The last piece of a robot's wrist carries the tools, on a face to ISO 9409-1-31.5-4-M5: a 40 mm boss, a 20 mm recess, four M5 threads on a 31.5 mm circle and a 5 mm pin hole on the same circle. The reducer that turns it has its output face 20 mm behind the tool face, 30 mm across and 2 mm proud of its fixed housing, with six M3 threads on a 14 mm circle and two 4 mm pin holes, 4 mm deep, on a 23 mm circle. It must pass 23 N m at peak and 150 N across the face, stand bare among spilled drinks, show its zero and quarter-turn positions from outside, and be made 400 times a year.

The face is handled, bolted and splashed, and paint would spoil its fits, so I turn it from 303 stainless steel.

The standard fixes the front. I take the 20 mm recess 14.5 mm deep, down to a floor of 5.5 mm, so the six M3 screws to the reducer go in from the front and their heads vanish inside. On the 14 mm circle the heads reach 19.5 mm across, just within the recess.

Six M3 screws so near the centre are weak in torsion. Two 4 mm pins carry the torque instead: 23 N m on a 23 mm circle is 1 kN each, or 80 MPa of shear. At the back a rim 1.5 mm deep cups the reducer's 30 mm output and centres the flange. Two drilled dots on the outside mark the turning positions at which the encoder is set.

The model, in build123d:

```python
"""Tool flange."""

import math
from typing import NamedTuple
from build123d import *

FLANGE_X = 78
LEAD = 0.5  # lead-in chamfer
BREAK = 0.3  # chamfer on turned edges
PLAY = 0.04  # off the diameter of a spigot
PITCH = {3: 0.5, 4: 0.7, 5: 0.8, 6: 1, 8: 1.25, 9: 0.75, 10: 1.5, 12: 1, 22: 1.5, 36: 1.5}
CLEAR = {3: 3.4, 4: 4.5, 5: 5.5, 6: 6.6, 8: 9, 10: 11}
HERE = Location()


def spot(axis, a, b, h):
    """The point h along an axis and (a, b) across it."""
    return Vector({"X": (h, a, b), "Y": (a, h, b), "Z": (a, b, h)}[axis[-1]])


def sign(side):
    return -1 if side[0] == "-" else 1


def facing(side, level, at=(0, 0), turn=0):
    """A place whose z looks toward a side, such as "-Y"."""
    return Plane(spot(side, *at, level), spot(side, 1, 0, 0), spot(side, 0, 0, sign(side))).location * Rot(0, 0, turn)


def ring(diameter, count, start=0, at=(0, 0)):
    angles = [math.radians(start + 360 * k / count) for k in range(count)]
    return tuple((at[0] + diameter / 2 * math.cos(a), at[1] + diameter / 2 * math.sin(a)) for a in angles)


def arcs(corners, inset=0):
    """For each corner (a, b, radius) of a closed outline that is moved inward by inset: its point, or three points of its arc."""
    points = [complex(*c[:2]) for c in corners]
    hand = math.copysign(1, sum((p.conjugate() * q).imag for p, q in zip(points, points[1:] + points[:1])))
    found = []
    for corner, before, point, after in zip(corners, points[-1:] + points, points, points[1:] + points[:1]):
        come, go = (point - before) / abs(point - before), (after - point) / abs(after - point)
        bend = math.atan2((go / come).imag, (go / come).real)
        inward = 1j * hand * (come + go) / abs(come + go)
        point += inward * inset / math.cos(bend / 2)
        if len(corner) > 2 and corner[2]:
            convex = math.copysign(1, bend * hand)
            radius = max(corner[2] - convex * inset, 0.2)
            leg = radius * abs(math.tan(bend / 2))
            found.append([point - come * leg, point + inward * convex * radius * (1 / math.cos(bend / 2) - 1), point + go * leg])
        else:
            found.append([point])
    return [[(p.real, p.imag) for p in corner] for corner in found]


def closed(corners):
    edges = []
    for corner, following in zip(corners, corners[1:] + corners[:1]):
        if len(corner) == 3:
            edges.append(Edge.make_three_point_arc(*corner))
        if (following[0] - corner[-1]).length > 1e-6:
            edges.append(Edge.make_line(corner[-1], following[0]))
    return Wire(edges)


def outline(axis, corners, level, inset=0):
    return closed([[spot(axis, *p, level) for p in corner] for corner in arcs(corners, inset)])


def turn(axis, profile, at=(0, 0), mode=Mode.ADD):
    """Revolves a profile of (diameter, level, corner radius)."""
    half = arcs([(p[0] / 2, *p[1:]) for p in profile])
    face = Face(closed([[spot(axis, at[0], at[1] - r, h) for r, h in corner] for corner in half]))
    revolve(face, Axis(spot(axis, *at, 0), spot(axis, 0, 0, 1)), mode=mode)


def broken(profile, size=BREAK):
    """A turned profile with a chamfer on each square outside corner."""
    points = [complex(p[0] / 2, p[1]) for p in profile]
    hand = math.copysign(1, sum((p.conjugate() * q).imag for p, q in zip(points, points[1:] + points[:1])))
    found = []
    for corner, before, point, after in zip(profile, points[-1:] + points, points, points[1:] + points[:1]):
        come, go = point - before, after - point
        square = hand * (go / come).imag > 0.99 * abs(go / come)
        if square and corner[0] and len(corner) == 2 and min(abs(come), abs(go)) > 2.5 * size:
            found += [(2 * p.real, p.imag) for p in (point - come / abs(come) * size, point + go / abs(go) * size)]
        else:
            found.append(corner)
    return tuple(found)


class Holes(NamedTuple):
    """Round cuts that open toward a side. kind: drill, tap, ream, flat (counterbore), bore (milled) or seat (a fit, with lead-in)."""
    side: str
    level: float
    spots: tuple
    d: float
    depth: float
    kind: str = "drill"
    frame: Location = HERE

    def solids(self):
        r, deep = self.d / 2, -self.depth
        profile = [(0, 0), (r + LEAD, 0), (r, -LEAD)] if self.kind == "seat" else [(0, 0), (r, 0)]
        profile.append((r, deep))
        if self.kind == "tap":
            r, deep = r - PITCH[self.d] / 2, deep - 2 * PITCH[self.d]
            profile += [(r, -self.depth), (r, deep)]
        profile.append((0, deep - r * math.tan(math.radians(20)) * (self.kind in ("tap", "drill"))))
        cutter = Solid.revolve(Face(outline("Y", profile, 0)), 360, Axis.Z)
        return [cutter.moved(self.frame * facing(self.side, self.level, p)) for p in self.spots]


class Bolts(NamedTuple):
    """A pattern of screws through a joint face, heads toward a side; grip is what lies between head and face."""
    side: str
    face: float
    spots: tuple
    size: int
    length: int
    grip: float
    head: str = "Screw"
    frame: Location = HERE

    @property
    def under(self):
        return self.face + sign(self.side) * self.grip

    @property
    def tapped(self):
        return Holes(self.side, self.face, self.spots, self.size, math.ceil(self.length - self.grip + 1.5 * PITCH[self.size]), "tap", self.frame)

    @property
    def clear(self):
        return Holes(self.side, self.under, self.spots, CLEAR[self.size], self.grip + LEAD, "drill", self.frame)

    @property
    def places(self):
        return [self.frame * facing(self.side, self.under, p) for p in self.spots]

    def sunk(self, diameter, depth):
        return Holes(self.side, self.under + sign(self.side) * depth, self.spots, diameter, depth, "flat", self.frame)


def mark(side, surface, at):
    """A drilled dot. The encoder's turn count is set where it stands in line with a dot on the wrist, which does not turn with the flange."""
    return Holes(side, surface + sign(side) * LEAD, (at,), 2, 3 * LEAD)


def machine(*features):
    """Cuts the faces and bores one by one, then all the small holes."""
    small = [f for f in features if getattr(f, "kind", "") in ("drill", "tap")]
    for feature in features:
        if feature not in small:
            add(feature.solids(), mode=Mode.SUBTRACT)
    if small:
        add([cutter for feature in small for cutter in feature.solids()], mode=Mode.SUBTRACT)


PILOT = 1.5  # how deep a reducer's output sits in its link
MINI_OUTPUT = 30
J6_OUTPUT = 58
J5_CIRCLE = 23
J6_CIRCLE = 14
J6_PIN = 4
FLANGE, FLANGE_RECESS, FLANGE_CIRCLE, FLANGE_PIN, FLANGE_SEAT = 40, 20, 31.5, 5, J6_OUTPUT - FLANGE_X  # ISO 9409-1-31.5-4-M5
FLANGE_BOLTS = Bolts("+X", FLANGE_SEAT, ring(J6_CIRCLE, 6), 3, 10, 5.5)
FLANGE_PINS = Holes("-X", FLANGE_SEAT, ring(J5_CIRCLE, 2, 90), J6_PIN, J6_PIN + LEAD, "ream")  # they carry the torque of J6
FLANGE_PROFILE = broken(((0, FLANGE_SEAT), (MINI_OUTPUT, FLANGE_SEAT), (MINI_OUTPUT, FLANGE_SEAT - PILOT), (FLANGE - PLAY / 2, FLANGE_SEAT - PILOT), (FLANGE - PLAY / 2, 0),
                         (FLANGE_RECESS, 0), (FLANGE_RECESS, FLANGE_BOLTS.under), (0, FLANGE_BOLTS.under)))
HAND_THICK = 4
HAND_BOLTS = Bolts("+X", 0, ring(FLANGE_CIRCLE, 4, 45), 5, 10, HAND_THICK, "Button screw")
HAND_PIN = Holes("+X", HAND_THICK, ((0, FLANGE_CIRCLE / 2),), FLANGE_PIN, 10, "ream")
FLANGE_CUTS = {"screw holes": FLANGE_BOLTS.clear, "tool threads": HAND_BOLTS.tapped, "pin hole": HAND_PIN._replace(level=0, depth=7), "drive pin holes": FLANGE_PINS,
               "zero mark": mark("-Y", -FLANGE / 2, (FLANGE_SEAT + 2, 0)), "square mark": mark("+Z", FLANGE / 2, (FLANGE_SEAT + 2, 0))}


def turned(axis, profile, *cuts, at=(0, 0)):
    with BuildPart() as piece:
        turn(axis, profile, at)
        machine(*cuts)
    return piece.part


result = turned('X', FLANGE_PROFILE, *FLANGE_CUTS.values())
```
